A drone's speed controller rides on top of its arm and needs a box. Datum: the motor's axis on the tube's axis; x is outward, so the box lies at negative x; z is up.

The tube is 40 mm, with a 21 mm hole in its top at x = -140 where five leads rise. They pass a rubber bush made for a 17.5 mm hole, with its flange underside at z = 24, which must take any pull. A half shell clamps from below: face at z = -0.5, 3.2 mm holes at x = -164 and -70, y = ±26. The lid is 105 x 45 mm, centred on x = -117, with its underside at z = 44, over a 1 mm soft seal. Its 3.2 mm holes are at x = -165 and -69, y = ±18. The board hangs from the lid, and its plugs and sockets reach down to z = 30. A rubber boot 23 mm wide leaves outboard at x = -64, from z = 34 up.

Keep between x = -200 and -62. Spray, dust, vibration; 2,400 a year.

I make it one moulding in PA6-GF30 that is both box and upper clamp half. It is 106 x 46 mm, with walls of 2.3 to 3.3 mm that draft toward the open top.

The rim stops at z = 43.2, so the lid squeezes the 1 mm seal to 0.8. The floor follows the tube as a 2.5 mm skin, which leaves over 7 mm under the plugs. Four posts take thread-forming screws from the lid and are cored from below against sink marks. Four ears outside do the same for the half shell.

At x = -140 a round seat rises to z = 24 with a 17.4 mm bore that grips the bush. A pull on the leads draws the bush's flange down onto the seat, not the board. Below it a 20 mm lining reaches through the tube's hole, so the leads never touch the cut carbon edge. The outboard wall has a notch, open at the top, into which the boot drops before the lid closes it.

CAD program (CadQuery, mm):

```python
"""ESC case."""

import math
import cadquery as cq

TUBE_D = 40
DRAFT = 1
WALL = 2.5
SPLIT = 0.5
ESC_X, ESC_W, ESC_TOP = (-170, -64), 46, 44
ESC_MID, ESC_L = sum(ESC_X) / 2, ESC_X[1] - ESC_X[0]
ESC_EARS = [(x, y) for x in (ESC_X[0] + 6, ESC_X[1] - 6) for y in (-26, 26)]
ESC_LID_SCREWS = [(x, y) for x in (ESC_X[0] + 5, ESC_X[1] - 5) for y in (-18, 18)]
ESC_LEAD_X, ESC_LEAD_D, ESC_SPIGOT_Z = -140, 21, 15
GRIP_D = ESC_LEAD_D - 3.6
GRIP_Z = 24


def level(z, x=0, y=0):
    return cq.Workplane("XY", origin=(x, y, z))


def across(x, y=0, z=0):
    """A workplane square to x; its own axes are y and z."""
    return cq.Workplane("YZ", origin=(x, y, z))


def panel(w, h, radius):
    return cq.Sketch().rect(w, h).vertices().fillet(radius)


ESC_FLOOR = 11
BOOT_W = 23
BOOT_Z = 34
ESC_GASKET_T = 1
ESC_RIM = ESC_TOP - 0.8 * ESC_GASKET_T

room = (
    level(ESC_FLOOR, ESC_MID)
    .placeSketch(panel(ESC_L - 2 * WALL - 1.8, ESC_W - 2 * WALL - 1.2, 1))
    .extrude(ESC_TOP, taper=-0.6)
    .cut(across(ESC_X[0]).circle(TUBE_D / 2 + WALL).extrude(ESC_L))
    .cut(level(0).pushPoints(ESC_LID_SCREWS).circle(7.6 / 2).extrude(ESC_TOP + 12, taper=0.6))
)

ears = level(SPLIT).pushPoints(ESC_EARS).circle(8 / 2).extrude(8, taper=DRAFT)
ear_webs = (
    level(SPLIT)
    .pushPoints([(x, math.copysign(23, y)) for x, y in ESC_EARS])
    .rect(6.6, 5)
    .extrude(8)
)

# the seat of the lead grip
grip_seat = (
    level(ESC_SPIGOT_Z, ESC_LEAD_X)
    .circle((ESC_LEAD_D + 1.5) / 2)
    .extrude(GRIP_Z - ESC_SPIGOT_Z, taper=DRAFT)
)
tube_seat = across(ESC_X[0] - 1).circle(TUBE_D / 2).extrude(ESC_L + 2)
# a loose lining of the hole in the tube
lining = (
    cq.Workplane(cq.Plane((ESC_LEAD_X, 0, TUBE_D / 2), (1, 0, 0), (0, 0, -1)))
    .circle((ESC_LEAD_D - 1) / 2)
    .extrude(TUBE_D / 2 - ESC_SPIGOT_Z, taper=DRAFT)
)
grip_hole = level(ESC_SPIGOT_Z, ESC_LEAD_X).circle(GRIP_D / 2).extrude(10, taper=-DRAFT)
boot_slot = (
    across(ESC_X[1])
    .polyline([
        (BOOT_W / 2, BOOT_Z),
        (BOOT_W / 2 + 0.2, ESC_RIM),
        (-BOOT_W / 2 - 0.2, ESC_RIM),
        (-BOOT_W / 2, BOOT_Z),
    ])
    .close()
    .extrude(4, both=True)
)

part = (
    level(SPLIT, ESC_MID)
    .placeSketch(panel(ESC_L, ESC_W, 2))
    .extrude(ESC_RIM - SPLIT, taper=0.6)
    .union(ears)
    .union(ear_webs)
    .cut(room)
    .union(grip_seat)
    .cut(tube_seat)
    .union(lining)
    .cut(grip_hole)
    .cut(boot_slot)
    .cut(level(ESC_TOP - 9).pushPoints(ESC_LID_SCREWS).circle(2.4 / 2).extrude(9))
    .cut(level(0).pushPoints(ESC_LID_SCREWS).circle(5.4 / 2).extrude(ESC_TOP - 11, taper=DRAFT))
    .cut(level(SPLIT).pushPoints(ESC_EARS).circle(2.4 / 2).extrude(8))
)

result = part
```
